- Holds a headlamp LED inside the nose of a toy car, and shows on the outside as the round black dot in the lamp.
- LED: 3 mm body, 5.2 mm long, with a flange 3.8 mm across and 1 mm thick at its back. It lies level and shines forward, and its two leads leave to the rear.
- Nose: an upright round hole of 5.8 mm. The surface there slopes up to the rear at 29 degrees, and lies 4.7 mm above the LED's axis at the hole's middle. It also curves down toward the car's flank, by about 0.8 mm from the hole's middle to its outer edge. About a third of the hole's wall, at the front, is open to a window that lets the light through to the lens.
- A white lens surrounds the dot, with a 5.9 mm hole.
- Holder and LED are fitted from below, inside the nose.
- Only the pull of two thin leads loads it, besides knocks.
- Two per car, left and right: 200,000 a year.

One piece can be both dot and LED seat if it is a plug that fills the hole. It is 5.5 mm across at the top and 5.6 mm at the foot, so it slides up into the 5.8 mm hole and leaves room for cement. Its top is cut at 29 degrees to follow the nose's slope to the rear. From side to side it is flat, so it meets the surface at the middle but stands about 0.8 mm proud at the outer edge. That is the price of one shape for both sides; a flush dot would take a left and a right one. A plain plug, 5.6 mm at its widest in a 5.8 mm hole, could slide right through or turn, and a jig on the nose's outside would have to set its height and direction until the cement holds. So a lug 1.6 mm wide stands out behind the plug, just above the LED's flange. It reaches 1.1 mm past the hole's edge and stops against the underside of the lens's seat, about 3.1 mm below the nose's surface, which sets the dot's height to about 0.1 mm.

The lug alone doesn't keep the plug from turning. The nose's designer is asked for two ribs under that seat, one on each side of the lug: 0.8 mm thick, 0.8 mm deep and 1.8 mm apart, from the hole's rear edge to 4.2 mm behind its middle. Between them the LED points ahead to within about 3 degrees; without them a jig must still set the direction.

The LED goes in from below, so its seat is a fork: a 3.1 mm slot with a round roof, open downward and to the front, where the light leaves. A step at the back takes the flange and sets how far forward the LED sits.

Above the slot the plug would be a thick lump, so a 2.4 mm core hollows it from below and the visible face does not sink. It is moulded in black ABS. The shape is symmetrical, so one mould serves left and right.

The part in CadQuery (millimetres):

```python
"""Lamp holder. The lamp's black dot, raked like the wing. The LED lies along y in the fork under it"""

import math
import cadquery as cq

DRAFT = 1
CEMENT = 0.05
RIB_DRAFT = 0.5
LAMP_D = 5.6
LED_D = 3
LED_BACK = 3.4


def taper(height, draft=DRAFT):
    return abs(height) * math.tan(math.radians(draft))


def post(spot, d, root, tip, draft=DRAFT):
    """A round boss or core pin, d across at its tip."""
    return cq.Workplane(obj=cq.Solid.makeCone(d / 2 + taper(tip - root, draft), d / 2, tip - root, cq.Vector(*spot, root)))


def across(points, half=60):
    """A side view (y, z) drawn out across the car."""
    return cq.Workplane("YZ").polyline(points).close().extrude(half, both=True)


slot = LED_D / 2 + CEMENT
fork = (
    cq.Workplane("XZ")
    .polyline([(-slot - 0.04, -3), (slot + 0.04, -3), (slot, slot), (-slot, slot)])
    .close()
    .extrude(4, both=True)
    .edges("|Y and >Z")
    .fillet(slot - 0.05)
)
back = LED_BACK - 1 - CEMENT

holder = (
    post((0, 0), LAMP_D - 0.12, -slot, 7.4, RIB_DRAFT)
    .cut(across([(-4, 2.5), (4, 6.9), (4, 9), (-4, 9)]))
    .cut(fork)
    .cut(post((0, 0.3), 2.4, 0, 2.9))
    .cut(across([(back, -3), (4, -3), (4, 2), (back, 2)]))
    .union(across([(2, 2), (4, 2), (4, 3.35), (2, 2.35)], 0.8))  # lug: stops under the lens's seat, between the two ribs that the nose is asked for
)

result = holder
```
